Datum: the tube's rim, measuring downward. This body hangs there on a flat ring 15.6 to 17.1 mm across, in a bore of 15 mm that narrows by 0.5 degree a side. It holds 4 ml of watery sample over two membranes.

The cap's thread leaves 17.3 mm; a ring in it, 15.6 mm across, presses down 4 mm above the rim. Air must still get in.

Each membrane is 25.2 mm long, 8.3 mm wide below and 9.6 above, sealed by its edges from outside. Its seat is 2.15 mm off the axis at 60.8 mm down and leans outward 2 degrees going up. A welded plate, 11.7 x 27.4 mm, backs it.

Spinning gives 24 bar at the floor and 430 N on the rim. 30 to 100 microlitres must remain, visible, within reach of a slim 75 mm pipette tip. Filtrate stands up to 74.4 mm down. We need 500,000 a year.

The sample must be seen and the plates welded on, so I mould the body in clear medical polystyrene, in the toughened grade MBS. Slides form the two windows and shut on the core.

The body is 69 mm long. Its foot ends 65 mm below the rim, clear of the filtrate, and it holds 5.7 ml below the vent. A 45 degree funnel leads from the reservoir into the narrow chamber.

The windows stop 3.2 mm above the floor, which leaves a closed pocket of about 80 microlitres when upright. Its sloping sills guide the pipette tip to the floor, 68 mm below the mouth.

The flange is 4 mm deep, to resist rolling. An elliptical fillet eases the corner below it, where 430 N over 46 mm² gives 9 MPa. The chamber's end walls are 1.25 mm thick.

Flats at front and back show the level and let filtrate past the foot. A groove across the flange, 1 mm wide and 0.15 mm deep, lets air in opposite the scale.

CAD program (CadQuery, mm):

```python
"""Insert body. Heights run upward from its foot; the tube's rim, the brief's datum, is at z = 65."""

import cadquery as cq
from math import cos, radians, sin, tan

DRAFT = 0.5  # of the tube's bore, and of the insert inside and out
LEAD_IN, BLEND = 0.5, 0.3  # at mouths and at shoulders
VENT_WIDTH = 1
FLANGE_VENT = 0.15
INSERT_LENGTH, FOOT_D, FOOT_HEIGHT, RESERVOIR_D = 69, 13.5, 1, 11.9
FLANGE_D, FLANGE_HEIGHT = 17, 4  # a deep ring, stiff against rolling in the spin, and the fingers' hold
ROOT_WIDTH, ROOT_HEIGHT = 0.5, 0.9  # elliptical fillet under the flange
SHOULDER_Z, SHOULDER_RISE, FLAT_Y, ARCH_Z, ARCH_RISE = 29.1, 1.4, 5.9, 31, 1.5
FUNNEL_Z, FUNNEL_DEPTH, FUNNEL_RADIUS = 32.4, 4, 1  # 45 degree floor of the reservoir
CHAMBER_X, CHAMBER_Y = 2.1, 4.65  # at the foot, to the chamber's flat sides and its arched ends
SILL_Z, HEAD_Z, SEAT_X, LEAN = 4.2, 27.1, 2.15, 2  # two windows of 1.7 cm2, in a narrow V
WINDOW_WIDTH, WINDOW_FLARE = 7, 1.5  # narrowest at the sill, where the pressure is highest; so a plate fits one way up only
SILL_WIDTH, CORNER_RISE = 3, 2.5  # blind corners add to the dead stop in a fixed-angle rotor
FRAME, SILL_LAND, POCKET_RADIUS = 0.7, 0.1, 0.5  # sill and corners slope at 45 degrees into the pocket
MEMBRANE_THICK, MEMBRANE_CORNER, PINCH = 0.2, 0.5, 0.04
MARGIN, TAIL, PLAY = 0.7, 1.6, 0.15  # sealed margin at sides and head, and under the sill; play in the recess
BOSS = 0.4
TICK_RADIUS, TICK_DEPTH = 0.2, 0.15
RESERVOIR_TICKS = {2: 37.7, 3: 46.5, 4: 55}
CHAMBER_TICKS = {0.1: 4.8, 0.2: 7.6, 0.3: 10.1, 0.5: 14.8, 1: 25.4}
RESERVOIR_ARC = 33
TICK_GAP = 10
CHAMBER_TICK, DASH, DASH_PITCH = 4.3, 2.4, 5
FLANGE_Z = INSERT_LENGTH - FLANGE_HEIGHT
WINDOW_LENGTH = HEAD_Z - SILL_Z
RECESS = MEMBRANE_THICK - PINCH + BOSS
SEAT = cq.Plane(origin=(SEAT_X, 0, SILL_Z), xDir=(0, 1, 0), normal=(cos(radians(LEAN)), 0, -sin(radians(LEAN))))


def drafted(size, z):
    return size + z * tan(radians(DRAFT))


def insert_radius(z):
    return drafted(FOOT_D / 2, z)


def window_half(z):
    return WINDOW_WIDTH / 2 + (z - SILL_Z) * tan(radians(WINDOW_FLARE))


def mirrored(side):
    """The corners of a symmetric outline, from those of its right side."""
    return [*side, *[(-u, v) for u, v in reversed(side)]]


def half_turn(part):
    return part.rotate((0, 0, 0), (0, 0, 1), 180)


def tick(radius, z, start, end):
    """A round-bottomed line engraved round a wall, between two angles from the front."""
    return (
        cq.Workplane("XZ")
        .moveTo(radius + TICK_RADIUS - TICK_DEPTH, z)
        .circle(TICK_RADIUS)
        .revolve(end - start, (0, 0, 0), (0, 1, 0))
        .rotate((0, 0, 0), (0, 0, 1), start - 90)
    )


def sill():
    """The pocket's wall on the +x side. Its top slopes inward from the window's lower edge and leads a pipette tip to the floor."""
    rise = CORNER_RISE * (FLAT_Y - SILL_WIDTH / 2) / (window_half(SILL_Z + CORNER_RISE) - SILL_WIDTH / 2)
    outline = (
        cq.Workplane(SEAT)
        .workplane(offset=FRAME)
        .center(0, FRAME + SILL_LAND)
        .polyline(mirrored([(FLAT_Y, -SILL_Z), (FLAT_Y, rise), (SILL_WIDTH / 2, 0)]))
        .close()
        .val()
    )
    slope = (SEAT.zDir + SEAT.yDir) * (-2 * FRAME)
    return cq.Workplane(obj=cq.Solid.extrudeLinear(cq.Face.makeFromWires(outline), slope))


def chamber_section(z):
    x, y, end = drafted(CHAMBER_X, z), window_half(z), drafted(CHAMBER_Y, z)
    return (
        cq.Workplane("XY", origin=(0, 0, z))
        .moveTo(x, -y)
        .lineTo(x, y)
        .threePointArc((0, end), (-x, y))
        .lineTo(-x, -y)
        .threePointArc((0, -end), (x, -y))
        .close()
        .val()
    )


def insert_room():
    """Reservoir, funnel and narrow chamber, down to the dead-stop pocket."""
    throat, bore = FUNNEL_Z - FUNNEL_DEPTH, RESERVOIR_D / 2
    mouth = drafted(bore, INSERT_LENGTH - LEAD_IN - FUNNEL_Z)
    wall = sill()
    chamber = (
        cq.Workplane(obj=cq.Solid.makeLoft([chamber_section(z) for z in (FOOT_HEIGHT, FUNNEL_Z)], True))
        .cut(wall)
        .cut(half_turn(wall))
        .faces("<Z")
        .edges()
        .fillet(POCKET_RADIUS)
    )
    outline = (
        cq.Sketch()
        .polygon([(0, throat), (bore - FUNNEL_DEPTH, throat), (bore, FUNNEL_Z), (mouth, INSERT_LENGTH - LEAD_IN),
                  (mouth + BLEND, INSERT_LENGTH), (0, INSERT_LENGTH), (0, throat)])
        .vertices(cq.selectors.NearestToPointSelector((bore, FUNNEL_Z, 0)))
        .fillet(FUNNEL_RADIUS)
    )
    reservoir = cq.Workplane("XZ").placeSketch(outline).revolve(360, (0, 0, 0), (0, 1, 0))
    return chamber.union(reservoir)


def coupon(grow=0):
    """The membrane's outline round its window, from the middle of the sill."""
    corners = mirrored([(window_half(SILL_Z + v) + MARGIN + grow, v) for v in (-TAIL - grow, WINDOW_LENGTH + MARGIN + grow)])
    return cq.Sketch().polygon([*corners, corners[0]]).vertices().fillet(MEMBRANE_CORNER + grow)


def bay():
    """The room on the +x side, between foot and shoulder: open flank down to the weld land, membrane's recess and window."""
    rim = insert_radius(SHOULDER_Z + SHOULDER_RISE)
    low, high = [(SEAT_X + RECESS + (z - SILL_Z) * tan(radians(LEAN)), z) for z in (FOOT_HEIGHT + BLEND, SHOULDER_Z)]
    flank = (
        cq.Sketch()
        .polygon([low, (rim, FOOT_HEIGHT), (FLANGE_D, FOOT_HEIGHT), (FLANGE_D, SHOULDER_Z + SHOULDER_RISE),
                  (rim, SHOULDER_Z + SHOULDER_RISE), high, low])
        .vertices(cq.selectors.NearestToPointSelector((*high, 0)))
        .fillet(BLEND)
    )
    room = cq.Workplane("XZ", origin=(0, FLANGE_D / 2, 0)).placeSketch(flank).extrude(FLANGE_D)
    recess = cq.Workplane(SEAT).placeSketch(coupon(PLAY)).extrude(2 * RECESS)
    window = (
        cq.Workplane("YZ")
        .polyline(mirrored([(SILL_WIDTH / 2, SILL_Z), *[(window_half(z), z) for z in (SILL_Z + CORNER_RISE, HEAD_Z)]]))
        .close()
        .extrude(FLANGE_D)
    )
    return room.union(recess).union(window)


wall, under = insert_radius(FLANGE_Z - ROOT_HEIGHT), FLANGE_Z - ROOT_HEIGHT
body = (
    cq.Workplane("XZ")
    .moveTo(wall + ROOT_WIDTH, FLANGE_Z)
    .ellipseArc(ROOT_WIDTH, ROOT_HEIGHT, 90, 180)
    .lineTo(FOOT_D / 2, 0)
    .lineTo(0, 0)
    .lineTo(0, INSERT_LENGTH)
    .lineTo(drafted(FLANGE_D / 2, -FLANGE_HEIGHT), INSERT_LENGTH)
    .lineTo(FLANGE_D / 2, FLANGE_Z)
    .close()
    .revolve(360, (0, 0, 0), (0, 1, 0))
)

# Flats in front and behind show the level and let the filtrate past the foot; each ends in an arch
flat = (
    cq.Workplane("YZ", origin=(-wall, 0, 0))
    .polyline([(FLAT_Y, 0), (wall, 0), (wall, ARCH_Z + ARCH_RISE), (drafted(FLAT_Y, ARCH_Z), ARCH_Z)])
    .close()
    .extrude(2 * wall)
)
body = body.cut(flat).cut(half_turn(flat))

side_bay = bay()
body = body.cut(side_bay).cut(half_turn(side_bay))
body = body.cut(insert_room())

# The vent lies opposite the scale, on the dry side in a fixed-angle rotor
body = body.cut(
    cq.Workplane("XY", origin=(0, FLANGE_D / 2, INSERT_LENGTH)).box(VENT_WIDTH, FLANGE_D, 2 * FLANGE_VENT)
)

for ml, z in RESERVOIR_TICKS.items():
    for arc in [(TICK_GAP, RESERVOIR_ARC)] + [(-RESERVOIR_ARC, -TICK_GAP)] * (ml == 2):
        body = body.cut(tick(insert_radius(z), z, *arc))

for ml, z in CHAMBER_TICKS.items():
    y = TICK_DEPTH - TICK_RADIUS - drafted(FLAT_Y, z)
    for x in (0,) if ml < 1 else (-DASH_PITCH / 2, DASH_PITCH / 2):
        body = body.cut(
            cq.Workplane("YZ", origin=(x, y, z)).cylinder(CHAMBER_TICK if ml < 1 else DASH, TICK_RADIUS)
        )

result = body
```
